A bent stainless tube guards the nose of a sewer crawler. Each of its two ends needs a foot that fixes it to the side of the aluminium body.

Datum: the middle of the tube's end, on the body's side.

- The tube's last 16 mm are pressed flat, 4 mm thick and 11.4 mm high, and lie against the body. The tube comes from the front.
- The body has M5 threads 4 mm ahead of the datum, 12 above and 30 below.
- The body's front edge is 12 mm ahead, its corner bevelled by 3 mm. A round flange begins 9 mm behind.
- The side is flat from 50 mm below to 27 above.
- The guard's tip, 212 mm ahead, takes 300 N from the front or 85 N upward, shared by both feet.
- Sewage, grit and knocks; the joint must leave no ledge that catches rags.
- 400 a year.

The flat tube end is 4 mm thick, so I cut the foot from 4 mm 304 sheet and let the end into it. The tube can't reach the 11.4 mm of the brief: 8 mm across with a 2 mm wall, it comes out π × 4 / 2 + 4 = 10.3 mm high when pressed to 4 mm. A slot of 11.6 mm, cut for the 11.4 mm, would leave gaps of 0.7 mm. So the slot is 12 mm deep and 10.5 mm high, open to the front, and takes the tube with 0.1 mm above and below for the weld. I ask the guard's designer to draw the tube's end 10.3 mm high as well. Both lie flush, weld from both sides and polish together.

Half of the 85 N at the tip acts on each foot with a lever of 208 mm to the screws, which is 8.8 N m. Over the 42 mm between them that puts 210 N on each M5, a light load.

The plate is 18 mm wide, from the body's front edge to 6 mm behind the datum, which leaves 3 mm to the round flange. It is 58 mm high. Each hole keeps at least 5 mm to the outer edges and 4 mm to the slot. The corners are rounded by 4 mm, so rags slide off them. The body's bevel falls away behind the plate's first 3 mm. Left empty, this wedge, 3 mm wide and 3 mm deep, would be open to the front and catch rags. So it is filled with polyurethane adhesive sealant when the foot is fitted, over the plate's whole height and flush with its front edge. Whoever takes the guard off has to cut the sealant, and fill the wedge anew afterwards. One shape fits both sides.

CAD program (build123d, mm):

```python
"""Guard foot. The guard's end is the origin, y is up and the front lies toward -x; its flat is welded into the slot from both sides.

z = 0 is the middle of the plate's thickness, 2 mm out from the body's side.
The wedge between the plate's front edge and the body's bevel is filled with sealant when the foot is fitted.
"""

import math
from build123d import *

CLEAR = {2: 2.4, 2.5: 2.9, 3: 3.4, 4: 4.5, 5: 5.5, 6: 6.6, 8: 9}
GUARD_D = 8
GUARD_WALL = 2
GUARD_WIDE = math.pi * (GUARD_D - 2 * GUARD_WALL) / 2 + 2 * GUARD_WALL  # height of the tube's end, pressed to twice its wall
GUARD_FOOT, GUARD_SCREWS = (-12, 6, -38, 20), [(-4, -30), (-4, 12)]  # a plate welded to each end: front, back, bottom and top from that end; its M5 screws slip at 350 N on the tip


def rounded_outline(points, radius):
    with BuildSketch() as outline:
        Polygon(*points, align=None)
        fillet(outline.vertices(), radius)
    return outline.face()


front, back, bottom, top = GUARD_FOOT
with BuildPart() as foot:
    with BuildSketch():
        add(rounded_outline([(front, bottom), (back, bottom), (back, top), (front, top)], 4))
        Rectangle(-2 * front, GUARD_WIDE + 0.2, align=(Align.MAX, Align.CENTER), mode=Mode.SUBTRACT)
    extrude(amount=GUARD_WALL, both=True)
    with Locations(*GUARD_SCREWS):
        Hole(CLEAR[5] / 2)

result = foot.part
```
